Above the four arms of a small quadcopter lies a plate that holds them down and carries the electronics. Take the frame's centre as datum, y rearward, arms at 45 degrees. Uprights 5 mm in diameter stand on the plate on M3 screws, four over the arms at a radius of 30.5 mm and two at x = ±9, y = 59.4. A flight stack needs M3 countersunk screws from below, heads 6.72 mm across, on 30.5 and 20 mm squares about the centre; the arms lie directly against the underside. A video transmitter takes M2 screws on a 20 mm square centred at y = 39.7, with 2.6 mm of travel lengthwise. Each arm lifts against its upright with about 90 N at full thrust and 680 N in a hard landing. The yearly need is 300.

The arms push up at four points and the electronics need a flat deck running rearward, so I draw a waisted cross with a tail. It is routed from 2.5 mm carbon-epoxy sheet, 3K twill on a 0/90 core with the outer plies along the tail, of at least 50 GPa and 600 MPa in bending.

Ears 14 mm wide cover the arms past the uprights, so the lifting arm bears on the plate and the plate on the upright. The front stops at the ears because nothing is mounted further forward. The tail ends in two ears under the rear uprights, with corners of 4.2 mm radius.

All eight stack holes are countersunk from below to 6.92 mm, which puts the heads 0.1 mm under the face and lets the arms lie flat. Neighbouring countersinks come within 0.5 mm of each other at that face, the price of offering both squares. The transmitter gets four slots 2.2 mm wide. A 0.7 mm chamfer runs round the outer edges.

The model, in CadQuery:

```python
"""Middle plate."""

from math import cos, radians, sin, sqrt, tan
import cadquery as cq

PLATE_T = 2.5
PLATE_CHAMFER = 0.7
M3_CLEAR = 3.2
M2_CLEAR = 2.2
STACK_HEAD_D = 6.72  # ISO 10642 M3
SUNK = 0.1  # countersunk heads lie this far under the face
SUNK_CLEAR = 3.4
ARM_ANGLES = (45, 135, 225, 315)
STACK = 30.5  # 30.5 x 30.5 M3 flight stack
MINI_STACK = 20  # 20 x 20 stack: M3 in the centre, M2 on the tail
POST_R = 30.5  # standoffs over the arms, from the centre
TAIL_POST = (9, 59.4)
VTX_Y, VTX_SLIDE = 39.7, 2.6  # middle of the tail pattern, and travel in its slots
EAR_HALF, EAR_CORNER, EAR_TIP = 7, 34.5, 37.5
EAR_CORNER_R, EAR_TIP_R = 1.5, 5
WAIST_HALF, WAIST_R = 20.7, 8  # middle plate
FLANK_HALF, FLANK_R = 19.6, 5  # where the tail leaves the ears
TAIL_EAR_R = 4.2  # leaves 2.6 of plate round the screw hole
TAIL_CORNER_X = 14.8  # middle plate, which lies under the propellers
TAIL_EDGE_Y, TAIL_BAY_SLOPE, TAIL_BAY_R = 58.5, 55, 3  # shallow bay between the two tail ears


def on_arm(along, across, angle):
    """A point given along and across the arm at that angle."""
    a = radians(angle)
    return along * cos(a) - across * sin(a), along * sin(a) + across * cos(a)


def both_sides(*points):
    return [(side * x, y) for x, y in points for side in (1, -1)]


def square(pitch, y=0):
    return both_sides((pitch / 2, y - pitch / 2), (pitch / 2, y + pitch / 2))


POSTS = [on_arm(POST_R, 0, a) for a in ARM_ANGLES]
TAIL_POSTS = both_sides(TAIL_POST)
STACK_SINK_D = STACK_HEAD_D + 2 * SUNK
TAIL_END_Y = TAIL_POST[1] + TAIL_EAR_R


def rounded(corners):
    """A polygon through corners x, y, radius."""
    shape = cq.Workplane("XY")
    for i, (x, y, r) in enumerate(corners):
        corner = cq.Vector(x, y)
        back = (cq.Vector(*corners[i - 1][:2]) - corner).normalized()
        ahead = (cq.Vector(*corners[(i + 1) % len(corners)][:2]) - corner).normalized()
        half = back.getAngle(ahead) / 2
        start = corner + back * (r / tan(half))
        middle = corner + (back + ahead).normalized() * (r / sin(half) - r)
        end = corner + ahead * (r / tan(half))
        shape = shape.lineTo(start.x, start.y) if i else shape.moveTo(start.x, start.y)
        shape = shape.threePointArc((middle.x, middle.y), (end.x, end.y))
    return shape.close()


def mirrored(half):
    """The corners of a whole outline, from those on its +x side, front to rear."""
    return half + [(-x, y, r) for x, y, r in reversed(half)]


def ear(angle):
    """The corners of the blunt point that covers an arm, anticlockwise."""
    return [(*on_arm(EAR_CORNER, -EAR_HALF, angle), EAR_CORNER_R), (*on_arm(EAR_TIP, 0, angle), EAR_TIP_R), (*on_arm(EAR_CORNER, EAR_HALF, angle), EAR_CORNER_R)]


def ear_corner(start, end):
    """The corner whose fillet runs round a tail standoff, between two edges that face those angles."""
    reach = TAIL_EAR_R / cos(radians(end - start) / 2)
    x, y = on_arm(reach, 0, (start + end) / 2)
    return TAIL_POST[0] + x, TAIL_POST[1] + y, TAIL_EAR_R


def tail_bay(corner):
    """Where the slope from an ear's corner meets the shallow bay between the two ears."""
    return corner[0] - (corner[1] - TAIL_EDGE_Y) / tan(radians(TAIL_BAY_SLOPE)), TAIL_EDGE_Y, TAIL_BAY_R


def middle_outline():
    front, rear = ear(-45), ear(45)
    join = WAIST_HALF - EAR_HALF * sqrt(2)
    inner = ear_corner(90, 90 + TAIL_BAY_SLOPE)
    tail = [(FLANK_HALF, rear[2][1], FLANK_R), (TAIL_CORNER_X, TAIL_END_Y, TAIL_EAR_R), inner, tail_bay(inner)]
    return rounded(mirrored([(join, -WAIST_HALF, WAIST_R), *front, (WAIST_HALF, -join, WAIST_R), (WAIST_HALF, join, WAIST_R), *rear[:2], *tail]))


plate = middle_outline().extrude(PLATE_T).faces("|Z").edges().chamfer(PLATE_CHAMFER)
plate = plate.pushPoints(square(MINI_STACK, VTX_Y)).slot2D(VTX_SLIDE + M2_CLEAR, M2_CLEAR, 90).cutThruAll()
plate = plate.pushPoints(POSTS + TAIL_POSTS).circle(M3_CLEAR / 2).cutThruAll()
plate = (
    plate.faces("<Z")
    .workplane(origin=(0, 0, 0))
    .pushPoints(square(STACK) + square(MINI_STACK))  # sunk from below
    .cskHole(SUNK_CLEAR, STACK_SINK_D, 90)
)

result = plate
```
